- Closes the inner end of a sealed travel drive, and carries that end of the drive in the robot's frame. 120 a year.
- Datum: the joint face of the drive's housing, distances going away from the motor.
- Housing: 120 mm outside, 100 mm bore, six M5 screws on a 110 mm circle that pass through from the cap's side. A 3 mm spring pin on the same circle sets the angle and carries an electrical bond; it stands 4 mm out of the joint.
- Seal: O-ring 94 × 3.5.
- Frame: a polymer bush of 12.06 mm bore on the drive's axis, from 8.5 to 20.5 mm. The opposite drive begins beyond 21.5 mm.
- Inside, the encoder ends 8 mm short of the joint face.
- Loads: 3 bar of water outside and 1.3 kN sideways at the bush.
- The drive is pushed into the bush blind, along its axis.

Cover and bearing pin share one axis, so I turn them as one piece of 6061. A separate pin would need its own seal or thread in the cover.

The pin is 11.96 mm thick and 13 mm long. It ends 20 mm from the joint, short of the opposite drive, and a 1.5 mm chamfer lets it find the bush blind. With 1.3 kN about 7 mm from its root, the stress is 9,100 / 168 = 54 MPa.

The cover is 7 mm thick, which leaves 1.5 mm to the bush. Under 3 bar it sees less than 20 MPa.

A spigot 14 mm long enters the housing's bore. Its groove leaves 2.75 mm for the 3.5 mm O-ring, a squeeze of 21%. Being radial, the seal doesn't depend on how tight the screws are. The spigot is hollow, 86 mm inside, because the encoder reaches into it. The piece is hard anodised against grit and water, and the spring pin's hole is left bare for the bond.

The part in OpenSCAD (millimetres):

```openscad
// End cap. The joint face lies at z = -238; the motor is toward +z, and the bearing pin points toward -z.

$fn = 192;

CAN_RADIUS = 60;
CAN_BORE = 50;
CAN_SCREW_RADIUS = 55;
HOUSING_END = -238;
CAP_END = -245;
CAP_PIN = [12, 13];
BOND_PIN = [3, 8];
BOND_PIN_ANGLE = 30;
RING_GROOVE_ROOT = 47.25;
RING_GROOVE_WIDTH = 4.7;
eps = 0.01;

function toward(a, b, length) = a + (b - a) * length / norm(b - a);

function flat(corner) = [corner[0], corner[1]];

// Corners [r, z] of a turned piece; a third number chamfers that corner.
function half_section(corners) =
    let (n = len(corners))
    [for (i = [0 : n - 1])
        let (before = flat(corners[(i + n - 1) % n]),
             here = flat(corners[i]),
             after = flat(corners[(i + 1) % n]))
        each len(corners[i]) > 2
            ? [toward(here, before, corners[i][2]), toward(here, after, corners[i][2])]
            : [here]];

// Corners of a spigot that enters a bore of 100 with an O-ring 94 x 3.5, from its shoulder to its tip.
function spigot(shoulder, way) =
    let (fit = CAN_BORE - 0.05, groove = shoulder + way * 4)
    [[fit, shoulder], [fit, groove],
     [RING_GROOVE_ROOT, groove], [RING_GROOVE_ROOT, groove + way * RING_GROOVE_WIDTH],
     [fit, groove + way * RING_GROOVE_WIDTH], [fit, shoulder + way * 14, 0.8]];

BOND_PIN_DEPTH = BOND_PIN[1] / 2 + 0.5;

PIN_END = CAP_END - CAP_PIN[1];
END_CAP_SECTION = half_section([
    [0, PIN_END],
    [CAP_PIN[0] / 2 - 0.02, PIN_END, 1.5],
    [CAP_PIN[0] / 2 - 0.02, CAP_END, 0.8],
    [CAN_RADIUS, CAP_END, 1],
    [CAN_RADIUS, HOUSING_END, 0.5],
    each spigot(HOUSING_END, 1),
    [43, HOUSING_END + 14, 0.5],
    [43, HOUSING_END],
    [0, HOUSING_END]
]);

// A hole that goes down from the joint face.
module hole(radius, depth) {
    translate([CAN_SCREW_RADIUS, 0, HOUSING_END - depth])
        cylinder(r = radius, h = depth + eps);
}

module cap() {
    difference() {
        rotate_extrude() polygon(END_CAP_SECTION);
        for (i = [0 : 5])
            rotate(i * 60) hole(2.75, 10);
        rotate(BOND_PIN_ANGLE) hole(BOND_PIN[0] / 2, BOND_PIN_DEPTH);
    }
}

cap();
```
